One of a pair of short links between the nut of a lead screw and the lever of a drone's landing leg. With the leg down, the pair is also its lock.

- The two pins it joins are 17.5 mm apart: a bronze trunnion of 9.96 mm on the nut, and a 6 mm m6 steel dowel on the lever.
- It turns through 101 degrees on the trunnion, a few times in each flight.
- Play at the pins lets the leg rattle, so keep it small.
- Sideways, 5.4 mm is free for each link, of which 0.4 must remain as play.
- A hard landing puts 620 N through each link.
- Dust, damp mornings, no regular greasing.
- Weight counts. 160 a year.

The link is small and lightly stressed, so wear and play matter more than strength. I mill it from 6061-T6 and hard anodise it, which gives the bores a hard skin against bronze and steel.

Both bores are reamed in the set-up that cuts the profile, so their distance holds. A hard skin of 0.03 mm grows outward by half its thickness on each wall and so closes a bore by 0.03 mm; I therefore ream them to 10.03 and 6.07 mm. Anodised, they measure 10 and 6.04 mm, as drawn, and leave 0.04 and about 0.03 mm of play.

The thickness is 5 mm, all that the side room allows. The eyes have radii of 7.5 and 6 mm, joined by straight tangents. The thinnest wall is 2.5 mm beside the large bore: 620 N over 2 × 2.5 × 5 = 25 mm² is 25 MPa. In the small bore, with a 0.5 mm lead-in at each end, the pressure is 620 / (6 × 4) = 26 MPa.

The part in FreeCAD (millimetres):

```python
"""Retract link. Origin on the nut's trunnion; its small eye lies toward -x."""

import math
import FreeCAD as App
import Part
from FreeCAD import Vector

LEAD_IN = 0.5
CRANK_PIN = (6, 14)
LINK_L = 17.5
LINK_T = 5
LINK_EYES = (7.5, 6)
LINK_PLAY = 0.04
TRUNNION_D = 10


def polar(r, degrees):
    return Vector(r * math.cos(math.radians(degrees)), r * math.sin(math.radians(degrees)), 0)


big, small = LINK_EYES
tangent = math.degrees(math.acos((small - big) / LINK_L))
eye = Vector(-LINK_L, 0, 0)

big_top, big_bottom = polar(big, tangent), polar(big, -tangent)
small_top, small_bottom = eye + polar(small, tangent), eye + polar(small, -tangent)
outline = Part.Wire([
    Part.Arc(big_bottom, Vector(big, 0, 0), big_top).toShape(),
    Part.LineSegment(big_top, small_top).toShape(),
    Part.Arc(small_top, eye + Vector(-small, 0, 0), small_bottom).toShape(),
    Part.LineSegment(small_bottom, big_bottom).toShape(),
])
link = Part.Face(outline).extrude(Vector(0, 0, LINK_T))

link = link.cut(Part.makeCylinder(TRUNNION_D / 2, LINK_T))
link = link.cut(Part.makeCylinder((CRANK_PIN[0] + LINK_PLAY) / 2, LINK_T, eye))

# The rims of the holes are the only closed edges
rims = [e for e in link.Edges if len(e.Vertexes) == 1]
result = link.makeChamfer(LEAD_IN, rims)
Part.show(result)
```
